Each instrument stands on four of these, so 400 are needed a year. The instrument may weigh 25 kg, and on an uneven bench two feet can carry it all: about 125 N each.

- Above: the flat underside of a 10 mm base plate with an M6 thread. Screw heads nearby stand 4.8 mm below that plate and must stay clear of the bench.
- Below: a rubber pad, 35 mm across and 2 thick, with a 12 mm hole in its middle, is stuck on.
- The foot must come off from below with the pad in place.
- It is seen from the front and wiped with ethanol.

Strength isn't the question: 125 N on a 45 mm disc is nothing. What matters is height, looks and access, so it is a plain turned part in aluminium 6061, painted.

It is 12 mm high. With the pad that lifts the base 14 mm, which leaves about 9 mm under the screw heads and room for fingertips when the instrument is lifted.

The lower edge has a 5 mm radius. That leaves a flat exactly 35 mm across, so the pad covers it to the edge of the curve. The upper edge is rounded by 2.

One M6 cap screw goes up through the middle. Its head sinks into a counterbore 11 wide and 6.5 deep, out of touch with the bench, and a key reaches it through the pad's 12 mm hole. Above the counterbore 5.5 mm of metal remain under the head.

The part in build123d (millimetres):

```python
"""Foot."""

from build123d import *

FOOT_D = 45
FOOT_H = 12
FOOT_R = (5, 2)
CLEAR = {3: 3.4, 4: 4.5, 5: 5.5, 6: 6.6}
SINK_D = {3: 6, 4: 8, 6: 11}
SINK = {3: 3.5, 4: 4.5, 6: 6.5}
ON = (Align.CENTER, Align.CENTER, Align.MIN)
FLIP = Rot(180, 0, 0)


def bore(d, depth):
    """A flat-bottomed hole along -z."""
    return Solid.make_cylinder(d / 2, depth, Plane(FLIP))


def sunk(size, depth=None):
    """A through hole along -z, counterbored for a cap screw."""
    return bore(CLEAR[size], 50).fuse(bore(SINK_D[size], depth or SINK[size]))


def cut(tool, places):
    """Takes the tool out of the part that is being built, at each place."""
    add([place * tool for place in places], mode=Mode.SUBTRACT)


with BuildPart() as foot:
    Cylinder(FOOT_D / 2, FOOT_H, align=ON)
    fillet(foot.faces().sort_by(Axis.Z)[0].edges(), FOOT_R[0])
    fillet(foot.faces().sort_by(Axis.Z)[-1].edges(), FOOT_R[1])
    cut(sunk(6), [FLIP])

result = foot.part
```
